This piece shields the left wheel of a 3 lb combat robot and covers openings in the chassis' side.

Measure x outwards from the side wall, y to the rear, z up from the robot's underside. M3 inserts sit in the wall at y 14 and 27, z 11.5 and 42.5. The openings are a window from y 32 to 69.5, z 9.5 to 40, and three 8.5 mm holes at (y, z) = (7.5, 19), (7.5, 34) and (34.5, 20).

The tyre is 54 mm across, with its axle at y 104, z 22.5, and fills x 1.7 to 20.2. Its 14 mm hub ends at x 24.2. A shove of 150 N inwards, level with the axle, must not press the guard onto the wheel.

Stay within x 49 and below z 51. Keep it light: the robot is at its weight limit. We build two a year.

A shield that stands off the wall, sweeps round a tyre and weighs little suits powder printing in PA12.

A 9 mm flange carries four counterbored M3 screws and covers the holes. From about y 31 it curves out to x 35.5, so opponents slide off and don't catch. The block behind the sweep ends at y 71.5, 5.5 mm ahead of the tyre. From there a solid rail, 9 mm thick, runs beside the wheel to y 120.

Beside the hub the rail is recessed by 4 mm, which leaves a gap of 6.3 mm. Where the recess starts, I count the rail as 5 mm thick over its whole height: 150 N at a 13 mm lever over 171 mm³ then gives about 11 MPa, a quarter of the nylon's strength. At the root it is less, and a 4 mm fillet eases the corner.

To save mass, block and flange are hollow. The hollows open towards the chassis, where powder falls out. The block's hollow leaves 3 mm at top, bottom and rear.

CAD program (CadQuery, mm):

```python
"""Left guard. A flange that sweeps out to a block, and a lower rail that runs past the tyre.

Here x runs from the robot's middle, so the side wall, the brief's x 0, lies at x 76; y and z are the brief's.
"""

import cadquery as cq

M3_CLEAR = 3.4
BODY_HALF = 76
GUARD_T, GUARD_TOP = 9, 49
GUARD_OUT = 111.5
GUARD_FRONT, GUARD_CORNER_Y, GUARD_BLOCK_Y, GUARD_REAR = 2, 64.5, 71.5, 120
GUARD_KNEE_Y, GUARD_SWEEP_R, GUARD_NOSE_R, GUARD_CORNER_R, RAIL_END_R = 43, 26, 6, 2, 4
RAIL_TOP = (42.5, 39)  # at the block, at the rear end
GUARD_SCREWS = [(y, z) for y in (14, 27) for z in (11.5, 42.5)]
GUARD_CBORE_D, GUARD_CBORE = 6.5, 5
GUARD_SKIN, HOLLOW_KNEE_Y, HOLLOW_SWEEP_R, HOLLOW_END = 3, 45, 22, (104.5, 63.5)
GUARD_POCKET, GUARD_SCREW_LAND = 5.5, 5
RAIL_ROOT_R, RAIL_RECESS, RAIL_RECESS_T = 4, ((91, 5), (116, 34.5)), 4  # the recess keeps a bent rail off the wheel's hub


def profile(points, radii):
    """A polygon, its corners rounded by the radii given."""
    sketch = cq.Sketch().polygon([*points, points[0]])
    for point, r in zip(points, radii):
        if r:
            sketch = sketch.vertices(cq.selectors.NearestToPointSelector((*point, 0))).fillet(r).reset()
    return sketch.reset()


def window(corners, r):
    """A rounded rectangle between two opposite corners."""
    (x0, y0), (x1, y1) = corners
    return profile([(x0, y0), (x1, y0), (x1, y1), (x0, y1)], [r] * 4)


flange, rail = BODY_HALF + GUARD_T, GUARD_OUT - GUARD_T
guard = (
    cq.Workplane("XY")
    .placeSketch(profile([(BODY_HALF, GUARD_FRONT), (flange, GUARD_FRONT), (flange, GUARD_KNEE_Y), (GUARD_OUT, GUARD_CORNER_Y), (GUARD_OUT, GUARD_BLOCK_Y), (BODY_HALF, GUARD_BLOCK_Y)],
                         [0, GUARD_NOSE_R, GUARD_SWEEP_R, GUARD_CORNER_R]))
    .extrude(GUARD_TOP)
)
guard = guard.union(
    cq.Workplane("YZ", origin=(rail, 0, 0))
    .placeSketch(profile([(GUARD_BLOCK_Y, 0), (GUARD_REAR, 0), (GUARD_REAR, RAIL_TOP[1]), (GUARD_BLOCK_Y, RAIL_TOP[0])], [0, RAIL_END_R, RAIL_END_R]))
    .extrude(GUARD_T)
)
# the rail's root
root = (
    cq.Sketch()
    .push([(rail - RAIL_ROOT_R / 2, GUARD_BLOCK_Y + RAIL_ROOT_R / 2)])
    .rect(RAIL_ROOT_R, RAIL_ROOT_R)
    .reset()
    .push([(rail - RAIL_ROOT_R, GUARD_BLOCK_Y + RAIL_ROOT_R)])
    .circle(RAIL_ROOT_R, mode="s")
    .reset()
)
guard = guard.union(cq.Workplane("XY").placeSketch(root).extrude(RAIL_TOP[0] - 1))
guard = guard.cut(
    cq.Workplane("YZ", origin=(rail, 0, 0))
    .placeSketch(window(RAIL_RECESS, RAIL_END_R))
    .extrude(RAIL_RECESS_T)
)

# hollows in the block, and in the flange behind and between its screws
back, floor = GUARD_BLOCK_Y - GUARD_SKIN, BODY_HALF + GUARD_POCKET
(_, low), (y, high) = GUARD_SCREWS[0], GUARD_SCREWS[-1]
guard = guard.cut(
    cq.Workplane("XY", origin=(0, 0, GUARD_SKIN))
    .placeSketch(profile([(BODY_HALF, y + GUARD_SCREW_LAND), (floor, y + GUARD_SCREW_LAND), (floor, HOLLOW_KNEE_Y), HOLLOW_END, (HOLLOW_END[0], back), (BODY_HALF, back)],
                         [0, GUARD_CORNER_R, HOLLOW_SWEEP_R, GUARD_CORNER_R, GUARD_CORNER_R]))
    .extrude(GUARD_TOP - 2 * GUARD_SKIN)
)
guard = guard.cut(
    cq.Workplane("YZ", origin=(BODY_HALF, 0, 0))
    .placeSketch(window(((GUARD_FRONT + GUARD_NOSE_R, low + GUARD_SCREW_LAND), (GUARD_KNEE_Y, high - GUARD_SCREW_LAND)), GUARD_CORNER_R))
    .extrude(GUARD_POCKET)
)
guard = (
    guard.copyWorkplane(cq.Workplane("YZ", origin=(flange, 0, 0)))
    .pushPoints(GUARD_SCREWS)
    .cboreHole(M3_CLEAR, GUARD_CBORE_D, GUARD_CBORE, GUARD_T)
)

result = guard
```
